Over a scrap bin we need a fixed edge on which a robot arm can press. The arm lowers a trigger onto it with about 20 N to open a flap, and scrap falls past it into the bin.

- It rests on two square posts of 19 mm, 306 apart between centres, each with an M6 thread in its top.
- The post tops are level, 12 above the bin's rim. The bin slides out underneath, so nothing may hang below them.
- The upper face must be free of anything that could catch the trigger.

Allow for a badly taught move. The arm's shoulder can give 459 N m, and the beam is 0.56 m from the arm's axis, so up to 820 N may press on its middle. It shouldn't bend by more than 0.3 mm then, or the taught point is lost. Dry indoor air; 100 a year.

The 820 N case sets the section; 20 N would allow almost anything. I use a 6061-T6 bar of 19.05 x 31.75 and stand it on edge. In the middle of the 306 span the moment is 63 N m, which gives 20 MPa and a sag of 0.14 mm. The same bar laid flat would sag 0.38, over the limit. Standing up, it is also as wide as the posts and hides little of the bin.

At 340 long it passes each post by 7.5.

Sawing to length and drilling two holes in a jig is all the work. The M6 screws go down through the full height and are countersunk, so the top stays smooth for the trigger. A 40 mm screw leaves 8 in the post's thread. Paint finishes it.

The model, in CadQuery:

```python
"""Bridge beam."""

import cadquery as cq

CLEAR = {2.5: 2.9, 3: 3.4, 4: 4.5, 5: 5.5, 6: 6.6, 8: 9, 10: 11}
SUNK = 2.24  # ISO 10642 head, in diameters

BRIDGE_POSTS = 153
BRIDGE_BAR = 19.05
BEAM_H = 31.75
BEAM_LONG = 340

result = (
    cq.Workplane("XY")
    .box(BEAM_LONG, BRIDGE_BAR, BEAM_H, centered=(True, True, False))
    .faces(">Z")
    .workplane(origin=(0, 0, BEAM_H))
    .pushPoints([(-BRIDGE_POSTS, 0), (BRIDGE_POSTS, 0)])
    .cskHole(CLEAR[6], 6 * SUNK, 90)
)
```
